Part of a 20 mm air piston, 1,500 a year: the disc between the piston rod and the piston body.

Along the common axis, from the rod side:
- The rod ends in a flat shoulder 7.96 mm across, with an M6 stud that passes through the disc into the piston body.
- The disc carries a guide ring, bore 17.1, outside 19.85, 4 mm long, and must leave it free to turn and swell.
- Next comes a ring magnet, 19 × 10 × 3 mm, on a hub of the piston body 9.9 across and 3.1 long. The hub's end face rests on the disc.

The disc must keep ring and magnet from coming off, and must never touch the 20 mm bore, even with the guide ring hard against one side. It passes on 251 N from piston to rod.

Rod, disc and piston body are clamped in one stack, so the disc needs true faces, low mass and the strength to bear the clamping under the rod's shoulder. It is turned from 6061-T6 bar.

A flange 19.4 mm across and 1.5 mm thick on the rod side holds the guide ring. Behind it a 17 mm seat, 4.1 mm long, carries the ring with 0.1 mm of play on the diameter and in length. The magnet closes the other end, and the disc's end face traps the magnet on its hub in turn. No clip is needed.

The guide ring can shift (20 − 19.85)/2 + (17.1 − 17)/2 = 0.125 mm sideways. The flange has 0.3 mm to the bore, so metal never touches it.

The hole is 6.1 mm for the stud, chamfered 0.3 mm at the rod. That leaves 14.5 mm² under the rod's shoulder. The 251 N alone gives 17 MPa there, but the clamping gives far more: at 2 N m the M6 stud pulls about 2 / (0.2 × 0.006) = 1,670 N, and both together give 132 MPa. 6061-T6 yields at about 240 MPa, so that holds. At 7 N m, usual for a stainless M6, the clamping alone would give 400 MPa and the shoulder would sink into the disc. So the stud is set with threadlocker and tightened to 2 N m, no more.

The model, in FreeCAD:

```python
"""Piston disc."""

import FreeCAD as App
import Part
from FreeCAD import Vector

LEAD_IN = 0.3
PISTON_D = 19.4
DISC_FLANGE_T, DISC_SEAT_D, DISC_L, DISC_BORE = 1.5, 17, 5.6, 6.1


def turned(profile):
    """Revolves (radius, z) corners about z."""
    points = [Vector(r, 0, z) for r, z in profile]
    section = Part.Face(Part.makePolygon(points + points[:1]))
    return section.revolve(Vector(0, 0, 0), Vector(0, 0, 1), 360)


def disc_profile():
    r, seat, c = PISTON_D / 2, DISC_SEAT_D / 2, LEAD_IN
    return [(r, 0), (r, DISC_FLANGE_T), (seat, DISC_FLANGE_T), (seat, DISC_L - c), (seat - c, DISC_L)]


bore = DISC_BORE / 2
disc = turned([(bore + LEAD_IN, 0), *disc_profile(), (bore, DISC_L), (bore, LEAD_IN)])

result = disc
Part.show(result)
```
